Two lamps, 44 W together, and a swinging mirror need a cover that keeps their light in and guides cooling air. Origin: the mirror's axis at the bench top; x points along the outgoing light, y to the rear.

- Contents: x -29 to 94, y -31 to 80, 85 mm high. Both lamps shine from x 68 to 69, 55 mm up.
- Light leaves along y 0, 55 mm up, from the 25 mm mirror to a slit 3 mm high at x 150.
- A fan stands at y 100, its 76.4 mm bore centred at x 40, 48 mm up. It draws air past mirror and lamps.
- A sheet metal shade, 80 mm high, stands at y 58 from x -29 to 80, between the lamps and the fan.
- Leads pass the +x side through a rubber block, 44 mm wide and 14 mm high, centred at y 68.
- Neighbours: a casting at x 117, a wall at y -59.
- The bench has M3 threads at (-40, 60) and (75, -48).
- Laboratory staff remove it to change lamps.
- Air inside may reach 90 °C.
- 1,200 a year.

This is a large, thin box with a few openings, so it is laser cut and folded from 1 mm 5052 aluminium. That needs no tool of its own and stands 90 °C. Black anodising absorbs stray light.

It measures 145 x 138 x 100 mm, and 168 x 151 mm over the feet. Only the -x and -y walls have feet, each with one screw reached from above. The other two walls stand 4 mm from the casting and 2 mm from the fan, where no foot fits.

Air enters by a 76 x 16 mm slot low in the -x wall, the side away from the lamps, and leaves through a hole matching the fan's bore. The shade hides the lamps from that hole. The foot below the slot turns up into a lip 18 mm high. A ray from a lamp through the slot's top edge, at 23 mm, falls to about 16 mm there, so the lip stops it.

The light's exit hole is 14 mm; the beam there is 25 x 37/150 + 3 x 113/150 = 8.4 mm across. A 45 mm notch straddles the rubber block.

CAD program (build123d, mm):

```python
"""Lamp cover. Air enters low behind a lip that stops the light, passes motor and lamps, and leaves straight into the fan.

Here the mirror's axis stands at x -150, y 310. z 0 is the bench top; only the height in FAN is counted from BENCH_Z below it.
"""

from build123d import *

SHEET = 1.5
FAN = (-110, 100)
FAN_BORE = 76.4
BENCH_Z = 52
BEAM = 55
ENTRANCE_Y = 310
LAMP_HOUSE = ((-182, -37), (270, 408), 100)
THIN = 1
COMB_Y = 378
COMB_W = 44
COMB_H = 14
X, Y, Z = Vector(1, 0, 0), Vector(0, 1, 0), Vector(0, 0, 1)
CUT = Mode.SUBTRACT
UP, DOWN = (Align.CENTER, Align.CENTER, Align.MIN), (Align.CENTER, Align.CENTER, Align.MAX)
FLIP = Rot(180, 0, 0)


def facing(way, x=0, y=0, z=0):
    """A place whose z points the given level way, and whose y points up."""
    return Plane((x, y, z), Z.cross(way), way).location


def spots(points, z=0, on=(Location(),), flip=False):
    """Places at points, at height z, in each of the frames."""
    return [frame * Pos(*tuple(p)[:2], z) * (FLIP if flip else Pos()) for frame in on for p in points]


def block(x, y, z, mode=Mode.ADD):
    with Locations((min(x), min(y), min(z))):
        Box(*(abs(b - a) for a, b in (x, y, z)), align=Align.MIN, mode=mode)


def disc(d, z0, z1, points=((0, 0),), mode=Mode.ADD):
    with Locations(*spots(points, z0)):
        Cylinder(d / 2, z1 - z0, align=UP, mode=mode)


def drill(d, depth, *places):
    with Locations(*places):
        Cylinder(d / 2, depth, align=DOWN, mode=CUT)


def flange(start, end, out, up, *legs, t=SHEET, r=SHEET):
    """Sheet that runs on from the edge start-end of a face whose normal is up: (bend angle, straight length) for each leg."""
    here, heading = Vector(0, -t / 2), 0
    with BuildPart() as part:
        with BuildSketch(Plane(start, out, out.cross(up))):
            for angle, length in legs:
                across = Y.rotate(Axis.Z, heading)
                centre = here + across * (r + t / 2) * (1 if angle > 0 else -1)
                sides = [[centre + (here + across * s - centre).rotate(Axis.Z, a) for a in (0, angle / 2, angle)] for s in (-t / 2, t / 2)]
                heading += angle
                run = X.rotate(Axis.Z, heading) * length
                with BuildLine():
                    for side in sides:
                        ThreePointArc(*side)
                    Line(sides[0][0], sides[1][0])
                    Polyline(sides[0][2], sides[0][2] + run, sides[1][2] + run, sides[1][2])
                make_face()
                here = (sides[0][2] + sides[1][2]) / 2 + run
        along = Vector(end) - Vector(start)
        extrude(amount=along.length, dir=along.normalized())
    return part.part


def about(middle, width):
    return middle - width / 2, middle + width / 2


def inset(span, by):
    return span[0] + by, span[1] - by


LAMP_COVER_SCREWS = [(LAMP_HOUSE[0][0] - 8, 370), (-75, LAMP_HOUSE[1][0] - 8)]


def hood(x, y, high, *walls):
    """A folded cover. A wall is its side, then the lengths of its foot and of the foot's upturned lip, if it has them."""
    sides = [wall[0] for wall in walls]
    x0, x1, y0, y1 = (v + s * 2 * THIN * (way in sides) for v, s, way in zip((*x, *y), (1, -1, 1, -1), (-X, X, -Y, Y)))
    edges = [((x0, y0), (x0, y1)), ((x1, y0), (x1, y1)), ((x0, y0), (x1, y0)), ((x0, y1), (x1, y1))]
    with BuildPart() as part:
        block((x0, x1), (y0, y1), (high - THIN, high))
        for way, *foot in walls:
            a, b = edges[[-X, X, -Y, Y].index(way)]
            legs = (90, high - (4 if foot else 2) * THIN), *[(-90, length) for length in foot]
            add(flange((*a, high - THIN), (*b, high - THIN), way, -Z, *legs, t=THIN, r=THIN))
    return part.part


x, y, high = LAMP_HOUSE
with BuildPart() as cover:
    add(hood(*LAMP_HOUSE, (-X, 20, 16), (X,), (-Y, 12), (Y,)))
    for side, end in zip(inset(x, THIN / 2), inset(y, THIN / 2)):  # closed corners
        block(about(side, THIN), y, (2 * THIN, high - 2 * THIN))
        block(inset(x, THIN + 0.2), about(end, THIN), (2 * THIN, high - 2 * THIN))
    disc(3.4, 0, THIN, LAMP_COVER_SCREWS, CUT)
    drill(14, THIN, facing(X, x[1], ENTRANCE_Y, BEAM))
    drill(FAN_BORE, THIN, facing(Y, FAN[0], y[1], FAN[1] - BENCH_Z))
    block(about(x[1], 4), about(COMB_Y, COMB_W + 1), (0, COMB_H), CUT)
    with BuildSketch(Plane(facing(-X, x[0], 326, 15))):
        RectangleRounded(76, 16, 4)
    extrude(amount=-THIN, mode=CUT)

result = cover.part
```
